- Job: hold a small loudspeaker face down in the belly of a toy vehicle, so that it doesn't rattle.
- Datum: the speaker's axis, and the seat on which its face lies. Heights go up from the seat.
- Speaker: 28 mm across. The back of its flat rim is at 1.1 mm, including a 0.6 mm card gasket, and is free from radius 11.7 to 14 mm. Basket and magnet rise to 5 mm inside that, and two leads leave upward.
- A collar round the speaker is 28.3 mm inside and 1.6 mm high.
- Two posts stand 19 mm from the axis on opposite sides, with tops at 5.6 mm and pilot holes for 2.6 mm tapping screws.
- Load: a 5.5 g speaker, with the knocks of a toy.
- 100,000 a year.

The rim is the only part of the speaker I may press on, and it lies 4.5 mm below the post tops. So the clamp is a ring with two lugs, moulded in ABS in one piece.

The ring's foot is 24.6 mm inside and 27.7 mm outside. That clears the basket at 23.4 mm and is narrower than the 28.3 mm collar. A ring 6.5 mm high would reach the rim just as the lugs meet the posts. That would leave no squeeze on the speaker: card can't fill a gap, so a ring even 0.1 mm short would let it rattle. So the ring is 6 mm high, its foot stops 0.5 mm above the rim, and a soft foam ring 1 mm thick, 24.6 mm inside and 27.7 mm outside, goes between foot and rim. Squeezed to 0.5 mm, the foam takes up errors of 0.3 mm either way. The foot ends 1.6 mm above the seat, level with the collar's top, so only the foam lies in the collar. The screws centre the ring: with 0.15 mm of play in their holes, the foot stays on the rim and clear of the basket.

The ring stays open at the top, so the leads come straight out. Its wall grows from 1.55 mm at the foot to 1.75 mm at the top, which gives draft for a straight pull.

The lugs are 2 mm thick and 6 mm wide, with 2.9 mm holes. They run into the ring's wall flush with its top, so that face is flat and one half of the mould can be a plain plate.

The part in build123d (millimetres):

```python
"""Speaker clamp. Z is the speaker's axis and points up; the seat lies at SPEAKER_Z, 18.4 mm, not at zero."""

import math
from functools import cache
from build123d import *

WALL = 1.4
CORE_DRAFT = 0.6  # ribs, bosses and bores
CLEAR_D = 2.9
BOSS_D = 5.4
EAR = 2
BELLY_Z = 16
SPEAKER_SCREW_Y = 19
CLAMP_Z = 24
SPEAKER_Z = BELLY_Z + WALL + 1
SPEAKER_D = 28
SPEAKER_RIM_H = 0.6
FOAM_ROOM = 0.5  # between rim and foot, for a soft foam ring 1 mm thick


def tan(degrees):
    return math.tan(math.radians(degrees))


def mitred(before, corner, after, by):
    """A corner moved to the left of both its edges."""
    a, b = ((Vector(q) - Vector(p)).normalized() for p, q in ((before, corner), (corner, after)))
    moved = Vector(corner) + Vector(0, 0, 1).cross(a + b) * (by / (1 + a.dot(b)))
    return moved.X, moved.Y


def shrunk(outline, by):
    """An outline with its edges moved inward, or outward if by is negative."""
    turn = sum(a[0] * b[1] - b[0] * a[1] for a, b in zip(outline, outline[1:] + outline[:1]))
    return [mitred(outline[k - 1], p, outline[(k + 1) % len(outline)], math.copysign(1, turn) * by) for k, p in enumerate(outline)]


def prism(outline, start, end, draft=0, plane=Plane.XY):
    """An outline at height start, drawn to end; its sides lean in by the draft."""
    with BuildPart() as part:
        if draft:
            root, tip = ([plane.from_local_coords((*p, height)) for p in shrunk(outline, abs(height - start) * tan(draft))] for height in (start, end))
            sides = [[root[k - 1], root[k], tip[k], tip[k - 1]] for k in range(len(outline))]
            add(Solid(Shell([Face(Wire.make_polygon(corners)) for corners in (root, tip, *sides)])))
        else:
            with BuildSketch(plane.offset(start)):
                Polygon(*outline, align=None)
            extrude(amount=end - start, dir=plane.z_dir)
    return part.part


def peg(d, root, tip, draft=CORE_DRAFT, at=(0, 0)):
    """A boss or core pin along Z, d across at its tip."""
    with BuildPart() as part:
        with BuildSketch(Plane((*at, 0), x_dir=(1, 0, 0), z_dir=(0, -1, 0))):
            Polygon((0, root), (d / 2 + abs(tip - root) * tan(draft), root), (d / 2, tip), (0, tip), align=None)
        revolve(axis=Axis((*at, 0), (0, 0, 1)))
    return part.part


def turned(profile, axis=Axis.Z):
    """A body of revolution from its (radius, length) corners."""
    with BuildPart() as part:
        with BuildSketch(Plane.XZ):
            Polygon(*(profile if axis == Axis.Z else [(u, r) for r, u in profile]), align=None)
        revolve(axis=axis)
    return part.part


def ear(at, toward, start, end, hole, reach=4):
    """A lug round a screw, which reaches a wall in the direction toward."""
    half = BOSS_D / 2 + 0.3
    lean = CORE_DRAFT if abs(end - start) > 3 else 0
    with BuildPart() as lug:
        with Locations(Location((*at, 0), (0, 0, toward))):
            add(prism([(-half, -half / 2), (-half / 2, -half), (reach, -half), (reach, half), (-half / 2, half), (-half, half / 2)], start, end, lean))
            add(peg(hole, end, start, -lean), mode=Mode.SUBTRACT)
    return lug.part


@cache
def make_speaker_clamp():
    """A ring that presses on the speaker's rim through foam."""
    foot, top, r = SPEAKER_Z + SPEAKER_RIM_H + 0.5 + FOAM_ROOM, CLAMP_Z + EAR, SPEAKER_D / 2
    with BuildPart() as clamp:
        add(turned([(r - 1.7, foot), (r - 0.15, foot), (r - 0.05, top), (r - 1.8, top)]))
        add([ear((0, side * SPEAKER_SCREW_Y), -side * 90, CLAMP_Z, top, CLEAR_D, SPEAKER_SCREW_Y - r + 0.8) for side in (1, -1)])
    return clamp.part


result = make_speaker_clamp()
```
